We need the piece that locks a toothed drive belt to a moving slide. The belt is 15 mm wide with a 3 mm pitch. Its teeth are 1.1 mm high and 2 mm wide at the root. It lies teeth outward in a 15.2 mm wide channel of a clamp block, 28 mm long and 26 mm wide.

Take the middle of the block's two banks as datum. The tooth roots stand 0.15 mm proud of the banks, and one tooth is centred. The block has four M3 threads, 10 mm either way along the belt and 10.2 mm across.

The drive pulls up to 125 N. A fixed switch passes 5.8 mm from the bank plane, so piece and screw heads must stay inside that. Along the belt 60 mm is free; across it, 13 mm either side of centre. Dry indoor use, 80 a year.

The belt has to be held by its teeth, since friction alone would depend on how hard the screws are pulled. I mill a 28 x 25.6 mm plate from 6061, grooves first, and anodise it all over.

Nine grooves at 3 mm pitch share 125 N, about 14 N a tooth. Each is 2 mm wide to fit the tooth root and 1.25 mm deep. That is the 1.1 mm tooth plus the 0.15 mm by which its root stands proud, so when the plate closes on the banks, the ridges squeeze the belt's back by 0.15 mm. The grooves are 16 mm long with 0.5 mm corners, cut with a 1 mm mill. That leaves 0.5 mm beside each edge of the belt, and the full 2 mm of width up to it. At 15.6 mm with 0.9 mm corners, a groove would be 1.54 mm wide at the belt's edge and bite the 2 mm tooth root by 0.23 mm a side.

The plate is 3 mm thick, with 1.75 mm left under the grooves. With M3 button heads of 1.65 mm it takes 4.65 mm of the 5.8 mm available. Four 3.4 mm holes clear the screws outside the belt. They lie 10 mm from centre, so the 5.7 mm heads reach 12.85 mm; 10.2 mm out, they would reach 13.05 mm, 0.05 mm past the free 13 mm. I ask the block's designer to move its four threads in from 10.2 to 10 mm to match, which leaves 0.9 mm between thread and channel. In the plate, 0.35 mm is left between a hole and the end of the nearest groove, where the teeth don't push.

CAD program (build123d, mm):

```python
"""Belt jaw. Its grooves take nine of the belt's teeth, and the ridges between them squeeze the belt's back.
z = 0 is the outer face, where the screw heads lie; the grooved face at z = 3 closes on the block's banks."""

from build123d import *

UP = (0, 0, 1)
ADD, CUT = Mode.ADD, Mode.SUBTRACT
CLEAR = {3: 3.4, 4: 4.5, 5: 5.5, 6: 6.6, 8: 9}


def grid(xs, ys, z):
    return [(x, y, z) for x in xs for y in ys]


def both(size):
    return (-size, size)


BLOCK_H = 13
BELT_PITCH = 3
BELT_W = 15
BELT_TOOTH = 1.1
BELT_SQUEEZE = 0.15
PULLEY_R = 9.17
CLAMP_HALF = 14
JAW_T = 3
TOOTH_V, JAW_V = PULLEY_R - BELT_TOOTH, PULLEY_R + BELT_SQUEEZE
JAW_SCREWS = grid(both(10), both(10), 0)


def at(point, way=UP, across=None):
    """The place at a point whose z axis looks along a way."""
    return (Plane(point, across, way) if across else Plane(origin=point, z_dir=way)).location


def outline(corners):
    """A flat face through corners (x, y), or (x, y, radius) where one is rounded."""
    face = Face(Wire.make_polygon([corner[:2] for corner in corners]))
    for x, y, radius in (corner for corner in corners if len(corner) > 2 and corner[2]):
        face = face.fillet_2d(radius, [face.vertices().sort_by_distance((x, y, 0))[0]])
    return face


def box(x0, x1, y0, y1, radius=0):
    return [(x0, y0, radius), (x1, y0, radius), (x1, y1, radius), (x0, y1, radius)]


def centred(wide, deep, radius=0, x=0, y=0):
    return box(x - wide / 2, x + wide / 2, y - deep / 2, y + deep / 2, radius)


def prism(corners, start, end, plane=Plane.XY, mode=ADD):
    """Extrudes an outline on a plane, from one height over it to another."""
    extrude(plane.offset(start) * outline(corners), end - start, dir=plane.z_dir, mode=mode)


def rod(d, points, way, long, mode=ADD):
    with Locations(*[at(point, way) for point in points]):
        Cylinder(d / 2, long, align=(Align.CENTER, Align.CENTER, Align.MIN), mode=mode)


def hole(d, points, way, deep):
    rod(d, points, way, deep, CUT)


with BuildPart() as jaw:
    prism(centred(2 * CLAMP_HALF, 2 * BLOCK_H - 0.4), 0, JAW_T)
    for k in range(-4, 5):
        prism(centred(2, BELT_W + 1, 0.5, k * BELT_PITCH), JAW_T - (JAW_V - TOOTH_V), JAW_T, mode=CUT)  # the corners begin at the belt's edge
    hole(CLEAR[3], JAW_SCREWS, UP, JAW_T)

result = jaw.part
```
